The lower jaw of a toy dinosaur is split down the middle. The left half turns on a pivot and carries the right half, which you are designing. It is there for looks and bears only its own weight, swinging through 41° up to 70 times a minute.

Datum: the pivot axis, at the middle plane.
- The left half's tongue sticks out 5 mm across the middle plane, 31 to 33 mm ahead of the pivot and 1.5 to 4.5 mm below it. The buyer plugs your part on by hand and pulls it off again.
- The left half's hub lies 13.5 to 19.5 mm out on the left and has 0.25 mm of play on the pivot.
- A separate link turns on the right side of the same axis. Its hub is 7.2 mm across; its plate lies 13.5 to 14.7 mm out. Don't touch either.
- The gearbox beside your part reaches 13.2 mm out.
- With the mouth shut, the head's edge is 4 mm above the pivot from 13 mm ahead of it forward, and 9 mm above it from 9 mm ahead back. Its cheeks are 18.9 mm out.
- The kit's other forms need a 2 mm socket in the inner face of your part's flank, 18.4 mm ahead of the pivot and 2.7 mm below it.

Make 100,000 a year.

Everything hangs from the chin, so the chin is where the material is. It stays solid round a slot that takes the tongue. The slot guides first, then grips the tongue's two long sides by 0.1 mm over its last 1.2 mm, so the half plugs in by hand without rattling.

Behind the chin the piece is a light shell with 1.2 mm walls. Its flank lies between 13.5 mm, just outside the gearbox, and 18.3 mm, inside the cheeks. The top edge stays within 1 mm above the pivot's level along the mouth, then rises to an ear at the rear, below the head's edge. A boss inside the flank holds the 2 mm socket.

The ear ends 1 mm ahead of the axis. It is thinned from inside to 15.7 mm, which clears the link's plate by 1.0 mm, and an 11 mm round notch clears the hub by 1.9 mm.

The hub needs that much room. The left half's play of 0.25 mm over its 6 mm hub lets the ear, 33.5 mm across from it, drop by 0.25 × 33.5 / 6 = 1.4 mm. With a 7.6 mm notch, only 0.2 mm clear, it would come to rest on the link's hub; with this one 0.5 mm is left. The notch alone would leave a thin tip under the hub, so the ear is cut off there 4 mm ahead of the axis, where it is still 1.7 mm deep.

ABS, injection moulded, survives repeated plugging and takes a good coloured surface straight from the tool, except at the chin, where a faint sink may remain. If the slot's core ended 7.2 mm out, just past the tongue, the chin beyond it would be a lump about 4 mm thick beside 1.2 mm walls, and its outer face would sink badly. So the core runs on to 10 mm, narrowing to keep 1.2 mm of wall outside its end. That leaves about 3 mm, which only a gate on the lump itself can pack, as the thinner walls round the slot freeze first. The gate therefore sits on the chin's underside, 11 mm out, where its mark hardly shows.

The part in CadQuery (millimetres):

```python
"""Right jaw. Origin on the pivot axis at the middle plane, x to the rear, y up; drawn toward +z, then mirrored to -z.

The rocker is the separate link, the post its pivot.
"""

import math
import cadquery as cq

WALL = 1.2
DRAFT = 1.0
GRIP = 0.1  # push fits, across narrow lands and ridges that crush
GRIP_LENGTH, GUIDE_PLAY = 1.2, 0.05  # a bore that the buyer pushes on grips so far back from the pin's tip
LEAD_IN = 0.3
EDGE_R = 0.8
PEG_D = 2.0

JAW_Z, JAW_IN_Z, JAW_BOSS_D = 18.3, 13.5, 7.0
JAW_BEAM = [(-4.5, -5.9, 8), (-37, -6.5), (-37, -0.1), (-15.6, 0.9, 0.5), (-13.9, -1.2, 0.6), (-12.4, -0.9, 0.6), (-6.8, 8.1, 1.6)][::-1]
JAW_EAR = [(-0.4, -5, 1.6), (-0.4, 4), (-1.6, 8.6, 1.8)]
JAW_PLAN = [(-35.3, -2), (-34.6, 8, 20), (-32, 14.8, 2), (-22, JAW_Z, 8), (8, JAW_Z), (8, -2)]
JAW_RAKE = [(-7, 1.9), (-3, 0.4), (1, 0), (10, 0)]  # height, set-back of the chin
JAW_MOUTH = [(-27, -3), (-26.2, 10.5, 1.5), (-22, JAW_IN_Z, 2), (20, JAW_IN_Z), (20, -3)]
JAW_SOCKET = (-18.4, -2.7, 4.8)  # for the kit's other forms
CHIN_TONGUE, CHIN_TONGUE_LENGTH = (-33.0, -31.0, -4.5, -1.5), 5.0  # from x to x, from y to y
CHIN_X = CHIN_TONGUE[1] + WALL  # where the hollow ends
CHIN_CORE_Z, CHIN_CORE_END = 10.0, (-31.8, -31.1, -3.5, -1.6)  # the slot's core thins the chin, and narrows to keep a wall outside its end


def turned(point, angle, origin=(0, 0)):
    c, s = math.cos(math.radians(angle)), math.sin(math.radians(angle))
    return (origin[0] + point[0] * c - point[1] * s, origin[1] + point[0] * s + point[1] * c)


def sketch(shape, z=0.0, inset=0.0, plane="XY"):
    """A circle or an outline with round corners at height z of the plane, drawn in by inset."""
    path = cq.Workplane(plane).workplane(offset=z)
    if isinstance(shape, tuple):
        return path.moveTo(*shape[:2]).circle(shape[2] / 2 - inset)
    if sum(a[0] * b[1] - a[1] * b[0] for a, b in zip(shape, shape[1:] + shape[:1])) < 0:
        shape = shape[::-1]
    points, corners = [cq.Vector(*corner[:2]) for corner in shape], []
    for k, point in enumerate(points):
        come, go = (point - points[k - 1]).normalized(), (points[(k + 1) % len(points)] - point).normalized()
        turn = math.atan2(come.cross(go).z, come.dot(go))
        inward = cq.Vector(0, 0, 1).cross(come + go).normalized()
        point = point + inward * (inset / math.cos(turn / 2))
        corner = [point]
        if len(shape[k]) > 2 and shape[k][2]:
            radius = max(shape[k][2] - math.copysign(1, turn) * inset, 0.2)
            leg, rise = radius * math.tan(abs(turn) / 2), math.copysign(radius / math.cos(turn / 2) - radius, turn)
            corner = [point - come * leg, point + inward * rise, point + go * leg]
        corners.append([(p.x, p.y) for p in corner])
    path = path.moveTo(*corners[0][0])
    for k, corner in enumerate(corners):
        if k:
            path = path.lineTo(*corner[0])
        if len(corner) > 1:
            path = path.threePointArc(corner[1], corner[2])
    return path.close()


def lofted(sections, ruled=True):
    return cq.Workplane(obj=cq.Solid.makeLoft([section.val() for section in sections], ruled))


def taper(length, draft=DRAFT):
    return abs(length) * math.tan(math.radians(draft))


def drafted(shape, root, tip, draft=DRAFT, inset=0.0):
    """The shape extruded from root to tip, where it is smaller by the draft."""
    return lofted([sketch(shape, root, inset), sketch(shape, tip, inset + taper(tip - root, draft))])


def ridged(x0, x1, y0, y1, grip=GRIP):
    """A hole that grips a flat tab on a ridge in each long side and guides its ends"""
    middle, outline = ((x0 + x1) / 2, (y0 + y1) / 2), []
    for k in range(4):
        depth, length = ((x1 - x0) / 2, (y1 - y0) / 2)[::-1 if k % 2 else 1]
        land = depth + (-grip if length > depth else GUIDE_PLAY) / 2
        corners = [(land, -length / 3), (land, length / 3), (depth + GRIP / 2, length + GRIP / 2)]
        outline += [turned(corner, 90 * k, middle) for corner in corners]
    return outline


def rectangle(x0, x1, y0, y1):
    return [(x0, y0), (x1, y0), (x1, y1), (x0, y1)]


def edges_between(part, first, second):
    """The edges in which a face of the first kind meets one of the second."""
    faces = part.faces().vals()
    others = [edge for face in faces if second(face) and not first(face) for edge in face.Edges()]
    return [edge for face in faces if first(face) for edge in face.Edges() if any(edge.isSame(other) for other in others)]


def jaw_body(inset=0.0):
    """Half a jaw as a solid, or with an inset the room inside it."""
    sections = []
    for height, back in JAW_RAKE:
        plan = [(corner[0] + back * (corner[0] < -25), *corner[1:]) for corner in JAW_PLAN]
        sections.append(sketch(plan, -height, inset, "XZ"))
    side_view = drafted(JAW_BEAM + JAW_EAR, -1 if inset else 0, JAW_Z + 1, inset=inset)
    return lofted(sections, ruled=False).intersect(side_view)


RIGHT_EAR_Z = JAW_IN_Z + WALL + 1.0  # the rocker's plate swings under the right ear, clear of it with all float taken up
EAR_NOTCH_D = JAW_BOSS_D + 4.0  # the left half's play on the post lets the ear drop 1.4 mm toward the rocker's hub
EAR_TIP_X = -4.0  # under the hub the ear ends here, before the notch makes it thin
RIGHT_EAR = rectangle(-EAR_NOTCH_D / 2 - WALL, 20, -20, 20)

jaw = jaw_body()
rim = edges_between(jaw, lambda face: face.normalAt().z > 0.05, lambda face: 0 < face.normalAt().z < 0.02)
jaw = jaw.newObject(rim).fillet(EDGE_R - 0.2)

room = (
    jaw_body(WALL)
    .intersect(drafted(rectangle(CHIN_X, 20, -20, 20), -2, 30))
    .cut(drafted(JAW_SOCKET, JAW_IN_Z - 1, JAW_Z, -DRAFT))
    .cut(drafted((0, 0, EAR_NOTCH_D + 2 * WALL), JAW_Z, 0))
)
jaw = (
    jaw.cut(room)
    .cut(sketch(JAW_MOUTH, -20, plane="XZ").extrude(40))
    .cut(drafted((*JAW_SOCKET[:2], PEG_D), JAW_IN_Z, JAW_Z - WALL))
    .cut(sketch(RIGHT_EAR).extrude(RIGHT_EAR_Z))
    .cut(drafted((0, 0, EAR_NOTCH_D), JAW_Z + 1, JAW_IN_Z))
    .cut(drafted(rectangle(EAR_TIP_X, 20, -20, 0), JAW_Z + 1, JAW_IN_Z))
)

# A guide from the mouth, then a ramp up to the lands, which grip the pin near its tip and run on to the floor.
seat, guide = ridged(*CHIN_TONGUE), ridged(*CHIN_TONGUE, grip=-GUIDE_PLAY)
lands = CHIN_TONGUE_LENGTH - GRIP_LENGTH
ramp = lands - LEAD_IN
floor = CHIN_TONGUE_LENGTH + LEAD_IN
jaw = (
    jaw.cut(sketch(guide).extrude(ramp))
    .cut(lofted([sketch(guide, ramp), sketch(seat, lands)]))
    .cut(sketch(seat, lands).extrude(floor - lands))
    .cut(lofted([sketch(seat, floor), sketch(ridged(*CHIN_CORE_END), CHIN_CORE_Z)]))
    .cut(drafted(seat, 0, LEAD_IN, 45, -LEAD_IN))
)

result = jaw.mirror("XY")
```
